A block joins the power connector's elbow to the top of a servo motor's housing, seals both joints to IP65 and earths the elbow; 3,000 are needed a year. From its centre, the housing offers a flat 55 mm wide that ends 31 mm to the rear, four M4 threads at 44 x 38 mm, a lead slot 18 x 36 mm centred 3.5 mm to the rear, and an earth screw with a 10 mm washer 12.5 mm to the front. The elbow's foot measures 70 x 67 mm and is 6 mm thick, with four M5 x 16 screws at 60 x 58 mm; its underside is open over a width of 41 mm, from 16 mm behind the centre to 28 mm in front. Housing, block and elbow are painted black, except on the faces where they meet.

The elbow's screws lie outside the housing's flat, so the block has two sets of holes: one down into the housing, one to receive the elbow.

It is milled from 6063-T6 flat bar, 70 x 67 mm and 11.5 mm high. The M5 screws reach 10 mm into it and stop short of the housing. The M4 heads sink 6.5 mm deep, clear of the elbow. A 36 mm square window passes the leads and leaves the earth screw free.

Each face has a groove 4.5 mm wide and 1.6 mm deep for a ring gasket, so the metal closes bare on bare and carries the earth. The lower ring runs outside the M4 screws and within the flat. The upper one must pass between the two sets of screws. Its 13.5 mm corners take it round the M4 heads and inside the M5 holes, with 0.8 mm of metal to the M4 counterbores and 1 mm to the M5 holes.

The model, in FreeCAD:

```python
"""Riser."""

import FreeCAD as App
import Part
from FreeCAD import Vector

SEAL_RING_W = 3
SEAL_GROOVE_W = 4.5
SEAL_GROOVE_DEPTH = 1.6
CLEARANCE = {2.5: 2.9, 3: 3.4, 4: 4.5, 5: 5.5, 6: 6.6}
FOOT = (70, 67)
FOOT_CORNER = 3
FOOT_HOLES = (60, 58)
RISER_T = 11.5
RISER_WINDOW = 36
RISER_WINDOW_R = 5
RISER_HOLES = (44, 38)
RISER_SINK_D = 8
RISER_SINK = 6.5
SEAL_RINGS = {"riser": ((58, 52), 6), "elbow": ((64, 58), 13.5)}  # outline and corner of the gaskets under and on the riser


def corners(a, b):
    return [(a / 2, b / 2), (-a / 2, b / 2), (-a / 2, -b / 2), (a / 2, -b / 2)]


FOOT_SCREWS = corners(*FOOT_HOLES)


def rounded_block(a, b, corner, height, z=0):
    """A block centred on the Z axis, with rounded upright edges."""
    block = Part.makeBox(a, b, height, Vector(-a / 2, -b / 2, z))
    upright = [e for e in block.Edges if e.BoundBox.ZLength > height / 2]
    return block.makeFillet(corner, upright)


def seal_band(name, width, height, z=0):
    """A band of that width along the middle line of a ring gasket."""
    (a, b), corner = SEAL_RINGS[name]
    outer, inner = [
        rounded_block(a + more, b + more, corner + more / 2, height, z)
        for more in (width - SEAL_RING_W, -width - SEAL_RING_W)
    ]
    return outer.cut(inner)


riser = rounded_block(*FOOT, FOOT_CORNER, RISER_T)
riser = riser.cut(rounded_block(RISER_WINDOW, RISER_WINDOW, RISER_WINDOW_R, RISER_T))
riser = riser.cut(seal_band("riser", SEAL_GROOVE_W, SEAL_GROOVE_DEPTH))
riser = riser.cut(seal_band("elbow", SEAL_GROOVE_W, SEAL_GROOVE_DEPTH, RISER_T - SEAL_GROOVE_DEPTH))

for x, y in corners(*RISER_HOLES):
    riser = riser.cut(Part.makeCylinder(CLEARANCE[4] / 2, RISER_T, Vector(x, y, 0)))
    riser = riser.cut(Part.makeCylinder(RISER_SINK_D / 2, RISER_SINK, Vector(x, y, RISER_T - RISER_SINK)))
for x, y in FOOT_SCREWS:
    riser = riser.cut(Part.makeCylinder(5 / 2, RISER_T, Vector(x, y, 0)))

result = riser.removeSplitter()
Part.show(result)
```
